- Non-rotating axle across a tracked machine, carrying a belt roller or a slide shoe at each end.
- From the middle, on both sides: frame plate from 118 to 126 mm; then a stack of spacer, two ball bearings with 15 mm bore and a sleeve, ending at 177 mm. An end cap must be able to clamp the stack.
- Belt centre at 153.5 mm. Worst load there is 800 N across the axle, with no support beyond the frame plate.
- At one of its places, screws push the axle sideways 105 mm from the middle to tension the belts, and two people lift the machine by its middle, about 240 N.
- Splashes and grit.
- 1800 a year.

All its places share one axle, so the worst one sizes it. The bearings fix the ends at 15 mm. With 800 N acting 35.5 mm outside the plate's inner face, the bending stress there is 28.4 N m / 331 mm³ = 86 MPa, which free-cutting bright bar carries easily. It also turns and taps quickly.

Between the plates the bar keeps its full 20 mm. The step makes a shoulder against each plate's inner face, and the thicker middle gives the tension screws something to push on and a hand something to hold.

Each end stops at 176.5 mm, half a millimetre inside the bearing stack. A cap drawn up by an M6 screw, in a thread 16 mm deep, therefore clamps the inner rings and not the axle. The bar is zinc-plated, with the bearing seats masked to hold their 14.98 mm.

The model, in build123d:

```python
"""Roller axle."""

from build123d import *

ROLLER_Y = 127
ROLLER_WIDTH = 53
FLANGE_T = 3
RAIL_Y = 118
ROLLER_AXLE_D, ROLLER_SEAT_D = 20, 15
SLIP = 0.02
ROLLER_CAP_Y = ROLLER_Y + ROLLER_WIDTH - FLANGE_T
ROLLER_AXLE_END = ROLLER_CAP_Y - 0.5
END_THREAD = 16


def stepped_axle(d, half, end_d, end, thread):
    """A bar with a journal and a tapped hole at each end; z = 0 is its middle."""
    one = [(0, end - END_THREAD), (thread / 2, end - END_THREAD), (thread / 2, end), (end_d / 2 - 0.6, end), (end_d / 2, end - 0.6)]
    one += [(end_d / 2, half), (d / 2 - 0.5, half), (d / 2, half - 0.5)] if end_d < d else []
    return [(r, -z) for r, z in one] + one[::-1]


ROLLER_AXLE = (ROLLER_AXLE_D, RAIL_Y, ROLLER_SEAT_D - SLIP, ROLLER_AXLE_END, 6)
profile = stepped_axle(*ROLLER_AXLE)

with BuildPart() as body:
    with BuildSketch(Plane.XZ):
        Polygon(*profile, align=None)
    revolve(axis=Axis.Z)

result = body.part
```
